The hand turns a balancing valve by this wheel, which also houses its turn counter. Datum: the plane of the rim on the stem's axis, up positive.

- Stem: hexagon 10 mm across flats, 11.3 mm over corners, from -2.3 to 10.5 mm.
- An M7 screw with an 11.5 x 3.5 mm head holds the wheel on the stem; a hex key must reach it, and pass through it, from above.
- Counter: radial axle, 2.5 x 24 mm, at 9.7 mm height, from radius 6.65 to 30.65 mm, to be kept from sliding out. Its drums are 15.5 mm across, with a 20 mm gear at radius 8 to 10.4 mm. Digits are read from above at radii 15.4 and 22.8 mm.
- A cover, its top at 5.5 mm, closes the wheel from below with two 2.9 mm tapping screws at ±24 mm. Its fork, at radius 6.65 to 7.7 mm and up to 9.7 mm high, and its bracket, at radius 28.4 to 30 mm, carry the axle.
- Counter base: a ring that stands still on the valve while the hub turns in it and centres it. Its bore is 15.5 mm, from -2.6 to -0.8 mm.
- A label, 11.5 x 16.5 mm, goes on top.
- 100 N at 30 mm radius, either way.
- Plant rooms; the stem reaches 121 °C.
- 20,000 a year.

One moulding can be grip, housing and hub at once, and 20,000 a year pays for its mould. The material is PA6-GF30, stiff enough for the hub when warm.

Four lobes reach 65 mm across with a 43.8 mm waist, so wet fingers push on a flank instead of relying on friction. Walls are 1.8 mm with 1° of draft, under a shallow dome. Ribs and screw posts open downward with the core.

The hub's socket is 12.5 mm long. At 3 N m its flats would see 3000 / (3 x 2.63 x 1.75 x 12.5) = 17 MPa if the stem bore on all of it. But the socket's draft of 0.7° a side opens it from 10.05 mm across flats at the top to 10.36 mm at the mouth, and the stem's hexagon is parallel, so it bears near the top. On 4 mm the flats see 3000 / (3 x 2.63 x 1.75 x 4) = 54 MPa, which leaves little in hand in warm PA6-GF30. Before the mould is made, the socket's draft must come down to 0.1° a side, on a polished core; that opens it by only 0.04 mm. A 12.5 mm well in the top takes the screw's head and leaves 2 mm of floor above the stem for it to clamp.

Slots in hub and outer wall are open at the bottom. The axle goes in with the counter, and the wheel then shuts it in endwise. Two windows, 6.5 x 5 mm, widen upward so that the digits can be read at an angle.

The part in FreeCAD (millimetres):

```python
"""Handwheel."""

import math
import FreeCAD as App
import Part
from FreeCAD import Vector

NECK_TOP = 39.5
SHOULDER = 7.5
COLLAR_H = 3
THRUST_T = 0.5
STEM_TOP = 35.5
SCREW_D = 7
WHEEL_RIM = 68.5
WHEEL_D, WAIST_D, WHEEL_H, DOME_R = 65, 43.8, 22.2, 140
LOBE_ROOT, LOBE_TIP = (14, 12.9), (32, 9.9)  # radius and half width
WALL, DRAFT, CORE_DRAFT, WHEEL_EDGE = 1.8, 1, 0.7, 1.2
WELL_D, WELL_FLOOR, HUB_D, SOCKET_AF = 12.5, 12.5, 15.2, 10.05
WIRE_SLOT, WIRE_SLOT_X = (4.5, 1.5), 11.3
WINDOWS, WINDOW, SILL, SILL_Y = (15.4, 22.8), (6.5, 5), (18, 18.7), 20
FUNNELS, FUNNEL = (16.8, 24.8), (11.5, 11)  # the bevel round each window, at the height of the crown
LABEL = (11.5, 16.5)
LABEL_R = 0.6
LABEL_Y = 18.2
LABEL_SINK = 0.6
SIGN_X, SIGN_Y, SIGN, SIGN_DEPTH, ARROW_R, ARROW_ANGLE = 11, 11, (4.5, 1), 0.4, 16, 22
POST_X, POST_D, POST_HOLE, POST_DEPTH = 24, 5.8, 2.5, 12.8
RIB_T, RIB_X, ROOT_R, SILL_PAD = 0.9, 5.5, 0.6, (11.5, 17.2)
COVER_Z = 4
COVER_T = 1.5
PLAY = 0.3
HUB_PILOT = 2
AXLE_L = 24
AXLE_HOLE = 2.65
AXLE_Z = 9.7
AXLE_START = 6.65
AXLE_PLAY = 0.25
BRACKET = (28.4, 30)
STEM_Z = NECK_TOP + SHOULDER - THRUST_T - COLLAR_H
HUB_TOP = STEM_Z + STEM_TOP - WHEEL_RIM
LABEL_TILT = math.asin(LABEL_Y / DOME_R)
LABEL_SEAT = App.Placement(
    Vector(
        0,
        (DOME_R - LABEL_SINK) * math.sin(LABEL_TILT),
        WHEEL_H - DOME_R + (DOME_R - LABEL_SINK) * math.cos(LABEL_TILT),
    ),
    App.Rotation(Vector(1, 0, 0), -math.degrees(LABEL_TILT)),
)
ORIGIN, UP = Vector(0, 0, 0), Vector(0, 0, 1)


def turned(*outline):
    """Revolves an outline of (diameter, height), closed along its axis."""
    corners = [(0, outline[0][1])] + [(d / 2, z) for d, z in outline] + [(0, outline[-1][1])]
    points = [Vector(x, 0, z) for x, z in corners]
    return Part.Face(Part.makePolygon(points + points[:1])).revolve(ORIGIN, UP, 360)


def rectangle(width, depth, at):
    """A rectangular wire centred on a point."""
    x, y, z = at
    corners = [(-1, -1), (1, -1), (1, 1), (-1, 1), (-1, -1)]
    return Part.makePolygon([Vector(x + i * width / 2, y + j * depth / 2, z) for i, j in corners])


def polygon(count, diameter, z):
    """A regular polygon, its diameter over the corners, the first one on +x."""
    points = []
    for i in range(count):
        a = 2 * math.pi * i / count
        points.append(Vector(diameter / 2 * math.cos(a), diameter / 2 * math.sin(a), z))
    return Part.makePolygon(points + points[:1])


def joined(arcs):
    """A closed wire of arcs with straight lines between them."""
    edges = []
    for arc, following in zip(arcs, arcs[1:] + arcs[:1]):
        edges.append(arc.toShape())
        edges.append(Part.LineSegment(arc.EndPoint, following.StartPoint).toShape())
    return Part.Wire(edges)


def slot(length, width, x, depth):
    """A slot along x, sunk from the height of the crown."""
    reach = (length - width) / 2
    right = Part.Circle(Vector(x + reach, 0, WHEEL_H), UP, width / 2)
    left = Part.Circle(Vector(x - reach, 0, WHEEL_H), UP, width / 2)
    wire = joined(
        [
            Part.ArcOfCircle(right, -math.pi / 2, math.pi / 2),
            Part.ArcOfCircle(left, math.pi / 2, 3 * math.pi / 2),
        ]
    )
    return Part.Face(wire).extrude(Vector(0, 0, -depth))


def rounded_rectangle(width, depth, radius, z):
    a, b = width / 2 - radius, depth / 2 - radius
    arcs = []
    for i, (x, y) in enumerate([(a, b), (-a, b), (-a, -b), (a, -b)]):
        circle = Part.Circle(Vector(x, y, z), UP, radius)
        arcs.append(Part.ArcOfCircle(circle, i * math.pi / 2, (i + 1) * math.pi / 2))
    return joined(arcs)


def flare(height, draft=CORE_DRAFT):
    """What a draft on both sides adds to a width over that height."""
    return 2 * abs(height) * math.tan(math.radians(draft))


def flared_block(width, depth, at, height, draft=CORE_DRAFT):
    """A block that widens from its start, upwards or (height < 0) downwards."""
    grow = flare(height, draft)
    x, y, z = at
    return Part.makeLoft(
        [rectangle(width, depth, at), rectangle(width + grow, depth + grow, (x, y, z + height))],
        True,
        True,
    )


def fillet_centre(slope, rise, offset, x0, radius):
    """Where the line and the circle round (x0, 0) meet, both moved outwards by the offset."""
    rise += offset * math.hypot(1, slope)
    radius += offset
    local = rise + slope * x0
    x = x0 + (math.sqrt(radius**2 * (1 + slope**2) - local**2) - slope * local) / (1 + slope**2)
    return Vector(x, slope * x + rise, 0)


def wheel_outline(height, inset=0.0, corner=1.8):
    """The wheel's rounded outline, drawn in by the draft at that height."""
    root, tip = (LOBE_ROOT[0], LOBE_ROOT[1] - inset), (LOBE_TIP[0] - inset, LOBE_TIP[1] - 0.8 * inset)
    waist = WAIST_D / 2 - inset
    end = WHEEL_D / 2 - inset
    shrink = height * math.tan(math.radians(DRAFT))
    slope = (tip[1] - root[1]) / (tip[0] - root[0])
    rise = root[1] - slope * root[0]
    bow = end - tip[0]
    tip_r = (tip[1] ** 2 + bow**2) / (2 * bow)

    # fillet between the lobe's tip and its flank
    centre = fillet_centre(slope, rise, -corner, end - tip_r, tip_r)
    flank = Vector(-slope, 1, 0).normalize()
    out = (centre - Vector(end - tip_r, 0, 0)).normalize()
    r = corner - shrink
    points = [centre + out * r, centre + (out + flank).normalize() * r, centre + flank * r]

    # where the lobe's flank meets the waist
    centre = fillet_centre(slope, rise, corner, 0, waist)
    out = Vector(centre).normalize()
    r = corner + shrink
    points += [centre - flank * r, centre - (out + flank).normalize() * r, centre - out * r]

    a, b, c, d, e, f = points
    a2, b2, c2, d2, e2, f2 = [Vector(p.y, p.x, 0) for p in points]
    middle = (waist - shrink) * math.sqrt(0.5)
    quarter = [
        Part.Arc(Vector(a.x, -a.y, 0), Vector(end - shrink, 0, 0), a),
        Part.Arc(a, b, c),
        Part.LineSegment(c, d),
        Part.Arc(d, e, f),
        Part.Arc(f, Vector(middle, middle, 0), f2),
        Part.Arc(f2, e2, d2),
        Part.LineSegment(d2, c2),
        Part.Arc(c2, b2, a2),
    ]
    edges = [curve.toShape().rotated(ORIGIN, UP, angle) for angle in (0, 90, 180, 270) for curve in quarter]
    return Part.Wire(edges).translated(Vector(0, 0, height))


def dome(sink=0.0):
    # the poles lie sideways, clear of the crown
    ball = Part.makeSphere(DOME_R - sink).rotated(ORIGIN, Vector(1, 0, 0), 90)
    return ball.translated(Vector(0, 0, WHEEL_H - DOME_R))


def domed(height, inset, corner, sink, radius):
    """The drafted outline under a dome, with a rounded edge."""
    body = Part.makeLoft(
        [wheel_outline(0, inset, corner), wheel_outline(height, inset, corner)], True, True
    )
    body = body.common(dome(sink)).Solids[0]
    edges = [e for face in body.Faces if isinstance(face.Surface, Part.Sphere) for e in face.Edges]
    return body.makeFillet(radius, edges)


def wheel_room(wall):
    """What lies inside a wall of that thickness."""
    return domed(WHEEL_H, wall, 1, wall, ROOT_R)


ledge = COVER_Z + COVER_T

inside = []
post = turned((POST_D, ledge), (POST_D + flare(WHEEL_H), ledge + WHEEL_H))
for side in (1, -1):
    inside.append(post.translated(Vector(side * POST_X, 0, 0)))
    inside.append(flared_block(RIB_T, 5, (side * RIB_X, WALL - WHEEL_D / 2, ledge), WHEEL_H))
rib = flared_block((WAIST_D - HUB_D) / 2 + 1, RIB_T, ((HUB_D + WAIST_D) / 4, 0, ledge), WHEEL_H)
for angle in (45, 135):
    inside.append(rib.rotated(ORIGIN, UP, angle))
inside.append(flared_block(*SILL_PAD, (0, -SILL_Y, SILL[0]), 4, DRAFT))
inside = inside[0].multiFuse(inside[1:]).common(wheel_room(WALL / 2))


def on_arrow(radius, angle, ahead=0.0):
    """A point of the arrow's arc, moved ahead along the tangent."""
    a = math.radians(angle)
    return Vector(
        radius * math.cos(a) - ahead * math.sin(a), radius * math.sin(a) + ahead * math.cos(a), WHEEL_H
    )


arrow_end = ARROW_ANGLE - 2
arrow_in, arrow_out = ARROW_R - SIGN[1] / 2, ARROW_R + SIGN[1] / 2
sunk = Vector(0, 0, -3)
signs = [
    Part.Face(rectangle(SIGN[1], SIGN[0], (SIGN_X, SIGN_Y, WHEEL_H))).extrude(sunk),
    Part.Face(rectangle(SIGN[1], SIGN[0], (SIGN_X, -SIGN_Y, WHEEL_H))).extrude(sunk),
    Part.Face(rectangle(*SIGN, (SIGN_X, SIGN_Y, WHEEL_H))).extrude(sunk),
]
arrow = [
    Part.Arc(on_arrow(arrow_in, -arrow_end), on_arrow(arrow_in, 0), on_arrow(arrow_in, arrow_end)),
    Part.Arc(
        on_arrow(arrow_in, arrow_end),
        on_arrow(ARROW_R, arrow_end, SIGN[1] / 2),
        on_arrow(arrow_out, arrow_end),
    ),
    Part.Arc(on_arrow(arrow_out, arrow_end), on_arrow(arrow_out, 0), on_arrow(arrow_out, -arrow_end)),
    Part.Arc(
        on_arrow(arrow_out, -arrow_end),
        on_arrow(ARROW_R, -arrow_end, -SIGN[1] / 2),
        on_arrow(arrow_in, -arrow_end),
    ),
]
signs.append(Part.Face(Part.Wire([arc.toShape() for arc in arrow])).extrude(sunk))
for side in (1, -1):
    head = Part.Face(polygon(3, 2 * 1.6, WHEEL_H)).extrude(sunk)
    head = head.rotated(ORIGIN, UP, 90 * side).translated(Vector(ARROW_R, 0, 0))
    signs.append(head.rotated(ORIGIN, UP, ARROW_ANGLE * side))
signs = signs[0].multiFuse(signs[1:]).removeSplitter()
signs = signs.cut(dome(SIGN_DEPTH))

wheel = domed(WHEEL_H + 1, 0, 1.8, 0, WHEEL_EDGE)
wheel = wheel.cut(wheel_room(WALL)).fuse(inside)
# the hub's lower end centres the counter base
hub_top = WHEEL_H - WALL / 2
wheel = wheel.fuse(
    turned((HUB_D - 0.2 - flare(HUB_PILOT), -HUB_PILOT), (HUB_D - 0.2 + flare(hub_top), hub_top))
)
wheel = wheel.cut(
    turned((SCREW_D + 0.4, HUB_TOP), (SCREW_D + 0.4, WELL_FLOOR), (WELL_D - 0.3, WELL_FLOOR), (WELL_D, WHEEL_H))
)
socket_depth = HUB_TOP + HUB_PILOT
wheel = wheel.cut(
    Part.makeLoft(
        [
            polygon(6, (SOCKET_AF + flare(socket_depth)) / math.cos(math.pi / 6), -HUB_PILOT),
            polygon(6, SOCKET_AF / math.cos(math.pi / 6), HUB_TOP),
        ],
        True,
        True,
    )
)
# slots in hub and wall shut the axle in endwise
wheel = wheel.cut(
    Part.makeCylinder(
        AXLE_HOLE / 2,
        AXLE_L + 2 * AXLE_PLAY,
        Vector(0, AXLE_PLAY - AXLE_START, AXLE_Z),
        Vector(0, -1, 0),
    )
)
slot_end = AXLE_START + AXLE_L + AXLE_PLAY
wheel = wheel.cut(
    flared_block(AXLE_HOLE, slot_end - BRACKET[0], (0, -(BRACKET[0] + slot_end) / 2, AXLE_Z), -AXLE_Z)
)
# room for the cover's fork
wheel = wheel.cut(flared_block(HUB_D, 2, (0, AXLE_PLAY - AXLE_START - 1, AXLE_Z + PLAY), -WHEEL_H))
post_hole = turned((POST_HOLE, ledge), (POST_HOLE - flare(POST_DEPTH), ledge + POST_DEPTH))
for side in (1, -1):
    wheel = wheel.cut(post_hole.translated(Vector(side * POST_X, 0, 0)))
for window, funnel in zip(WINDOWS, FUNNELS):
    wheel = wheel.cut(
        Part.makeLoft(
            [
                rectangle(*WINDOW, (0, -window, SILL[0])),
                rectangle(*WINDOW, (0, -window, SILL[1])),
                rectangle(*FUNNEL, (0, -funnel, WHEEL_H)),
            ],
            True,
            True,
        )
    )
for side in (1, -1):
    wheel = wheel.cut(slot(*WIRE_SLOT, side * WIRE_SLOT_X, 3))
wheel = wheel.cut(slot(WELL_D + 3.4, WIRE_SLOT[1], 0, 1.2))
grow = math.tan(math.radians(15))
label = Part.makeLoft(
    [
        rounded_rectangle(LABEL[0] + 0.4, LABEL[1] + 0.4, LABEL_R + 0.2, 0),
        rounded_rectangle(LABEL[0] + 0.4 + 2 * grow, LABEL[1] + 0.4 + 2 * grow, LABEL_R + 0.2 + grow, 1),
    ],
    True,
    True,
)
label.Placement = LABEL_SEAT
wheel = wheel.cut(label)
wheel = wheel.cut(signs)

result = wheel.removeSplitter()
Part.show(result)
```
